A sprung plunger locks the turning frame of a glass lifter. We need the hand lever that lifts it by 8 mm.

The lever turns in a 10.2 mm bore through a block 57 mm wide. Call the bore's axis x, with zero at mid-width. The plunger crosses at x = 0, 17 mm from the axis, and is lifted by a hardened 5 x 20 mm pin that sticks out of your part. The pin is at right angles to the plunger when it is locked. The spring pushes back with 65 N.

The frame's hub axis is 102 mm above the bore, and a window wall turns round it at 125 mm radius. The lever must stay inside that and be reached from the left and front. Its grip is a knob, 16 mm across and 24 mm long, tapped M10 and 14.5 mm deep. Allow for a 300 N tug at the end stop. 100 a year.

One bent rod can be shaft, crank and grip stem. It is 10 mm in diameter, so it turns in the 10.2 mm bore. The shaft runs from x = 33, just outside the block, to the first bend. The crank is 102 mm long, which brings the knob near the height of the hub axis, where the window is widest. The spring needs at most 65 x 0.017 = 1.1 N m, only 11 N at the knob.

A 300 N tug gives 31 N m and 156 MPa of shear in the plain rod, and more at the cross hole. I therefore use toughened 42CrMo4.

Both bends have a 20 mm centreline radius. The last leg keeps 14 mm straight, of which 12 mm is threaded M10.

The cross hole at x = 0 is reamed to 4.98 mm for a press fit. It is turned 28° from the crank's plane, so the crank stands out toward the operator when the plunger is locked. The pin goes in after the rod is in its block, and then keeps it there.

The model, in FreeCAD:

```python
"""Index lever."""

import math
import FreeCAD as App
import Part
from FreeCAD import Vector

LEVER_D = 10
LEVER_R = 20
LEVER_X = -55
LEVER_ARM = 102
LEVER_END = -89
LEVER_ANGLE = 28
LEVER_START = 33
LIFT_PIN = (5, 20)


def turned_by(point, angle):
    c, s = math.cos(math.radians(angle)), math.sin(math.radians(angle))
    return point[0] * c - point[1] * s, point[0] * s + point[1] * c


def bent_path(points, radius):
    """Straights through the points, joined by arcs."""
    points, edges = [Vector(*p) for p in points], []
    start = points[0]
    for before, corner, after in zip(points, points[1:], points[2:]):
        back, on = (before - corner).normalize(), (after - corner).normalize()
        half = back.getAngle(on) / 2
        leg = radius / math.tan(half)
        crown = corner + (back + on).normalize() * (radius / math.sin(half) - radius)
        edges += [Part.makeLine(start, corner + back * leg), Part.Arc(corner + back * leg, crown, corner + on * leg).toShape()]
        start = corner + on * leg
    return Part.Wire([*edges, Part.makeLine(start, points[-1])])


def piped(path, outside):
    first = path.Edges[0]
    circle = Part.makeCircle(outside / 2, first.valueAt(first.FirstParameter), first.tangentAt(first.FirstParameter))
    return path.makePipeShell([Part.Wire([circle])], True, False)


LEVER_HOLE = Part.makeCylinder((LIFT_PIN[0] - 0.02) / 2, LEVER_D + 2,
                               Vector(0, *turned_by((-LEVER_D / 2, 0), -LEVER_ANGLE)),
                               Vector(0, *turned_by((1, 0), -LEVER_ANGLE)))

part = piped(bent_path([(LEVER_START, 0, 0), (LEVER_X, 0, 0), (LEVER_X, LEVER_ARM, 0), (LEVER_END, LEVER_ARM, 0)], LEVER_R), LEVER_D)

result = part.cut(LEVER_HOLE)
Part.show(result)
```
